Please design the seat for the moving end of a drag chain on the gantry's vertical ram.

The ram is a steel tube with 4 mm walls. The chain's end bracket is 40 mm long and 100 mm wide, with a floor 1.5 mm thick. It has two 5.5 mm holes, 60 mm apart across the chain and 20 mm from its lower end. The ram's wall has 6.6 mm holes in line with them, and its inside can't be reached.

Above the seat, starting 45 mm from the bracket's lower end, a rubber strip 80 mm wide and 5 mm thick lies on the ram. The chain rests on it, and must run on to the bracket without a step.

Allow 150 N along the ram for the chain and its hoses. One per machine, 60 a year.

The rubber strip sets the thickness. At 5 mm, the seat's top is level with the strip, and the chain lies flat on both.

That thickness also gives an M5 screw one diameter of thread, enough for 150 N shared by two screws. The tube's 4 mm wall keeps its larger holes, so the screw tips can run on into them.

The pad is as long as the bracket, 40 mm, which leaves 5 mm to the strip. It is 80 mm wide like the strip, and the bracket overhangs it by 10 mm on each side. Two M5 holes stand 60 mm apart at mid-length.

It is S235 flat bar, sawn and tapped, then welded to the ram, since no nut could be held inside the tube.

The part in build123d (millimetres):

```python
"""Chain pad."""

from functools import cache
from build123d import *

GLIDE_T = 5
GLIDE_W = 80
END_LINK = 40
CHAIN_SCREWS = 60
PX = (1, 0, 0)
PY = (0, 1, 0)
PZ = (0, 0, 1)
CUT = Mode.SUBTRACT
ON_BASE = (Align.CENTER, Align.CENTER, Align.MIN)


def place(at, z=PZ, x=None):
    return Location(Plane(at, x_dir=x or (PX if abs(z[0]) < 0.9 else PY), z_dir=z))


def span(size, middle=0):
    return middle - size / 2, middle + size / 2


def block(xs, ys, zs, r=0, about=Axis.Z, mode=Mode.ADD):
    """A box between limits, with its edges along one axis rounded."""
    low, high = zip(*map(sorted, (xs, ys, zs)))
    box = Solid.make_box(*(b - a for a, b in zip(low, high)), Plane(low))
    add(box.fillet(r, box.edges().filter_by(about)) if r else box, mode=mode)


def bosses(points, way, d, length, mode=Mode.ADD):
    with Locations(*[place(p, way) for p in points]):
        Cylinder(d / 2, length, align=ON_BASE, mode=mode)


def holes(points, way, d, depth):
    bosses(points, way, d, depth, CUT)


@cache
def make_chain_pad():
    with BuildPart() as p:
        block((0, END_LINK), span(GLIDE_W), (0, GLIDE_T))
        holes([(END_LINK / 2, y, 0) for y in span(CHAIN_SCREWS)], PZ, 5, GLIDE_T)
    return p.part


result = make_chain_pad()
```
